- A steel screw, M12 x 1 left-hand, drives one cross block of a lift stage through this nut. Turning the nut in its block levels the platform; it is then clamped.
- Seat in the block: 16 mm bore, 13 ±0.05 deep, with a 13 mm hole through its floor. Datum: the seat's floor.
- Clamp: a plate 3 mm thick with a 14.8 mm hole, screwed on over the seat's open end. It must always press on the nut before it meets the block.
- Adjustment: by fingers, from the open end, with the plate loosely in place.
- Load: 830 N of thrust toward the clamp and 0.95 N·m of torque, at worst.
- Greased, indoors. 120 a year.

Brass runs well on a steel screw and turns cleanly, so the nut is C360, turned in one piece.

The body is 15.98 mm in diameter, which lets it rotate in the seat with 0.02 mm of play. Its length to the shoulder is the size that matters. At 13.2 ±0.07 mm against a seat of 13 ±0.05, the shoulder stands 0.08 to 0.32 mm proud, so the clamp grips it in every pair.

Beyond the shoulder a 14.4 mm nose passes through the plate with 0.2 mm all round. It is 7 mm long, so 4 mm stands outside the plate for the fingers, and it is knurled. One turn moves the block 1 mm along the screw.

The thread runs the whole 20.2 mm. With about 0.54 mm of flank depth, 830 N gives roughly 2 MPa on the thread, which is mild for greased brass.

The part in FreeCAD (millimetres):

```python
"""Timing nut. Along z from the end that bottoms in the block; the nose is knurled."""

import FreeCAD as App
import Part
from FreeCAD import Vector

LEAD_IN = 0.3
ROD_PLAY = 0.02
SCREW_D = 12
TIMING_D, TIMING_SEAT, TIMING_PROUD, NOSE_D, NOSE_L = 16, 13, 0.2, 14.4, 7
TIMING_L = TIMING_SEAT + TIMING_PROUD
TIMING_R = (TIMING_D - ROD_PLAY) / 2
TIMING_NUT = [(NOSE_D / 2 - LEAD_IN, TIMING_L + NOSE_L), (NOSE_D / 2, TIMING_L + NOSE_L - LEAD_IN), (NOSE_D / 2, TIMING_L), (TIMING_R, TIMING_L), (TIMING_R, LEAD_IN), (TIMING_R - LEAD_IN, 0)]
profile = [(SCREW_D / 2, 0), (SCREW_D / 2, TIMING_L + NOSE_L), *TIMING_NUT]

points = [Vector(r, 0, z) for r, z in profile]
face = Part.Face(Part.makePolygon(points + points[:1]))
body = face.revolve(Vector(0, 0, 0), Vector(0, 0, 1), 360)

result = body
Part.show(result)
```
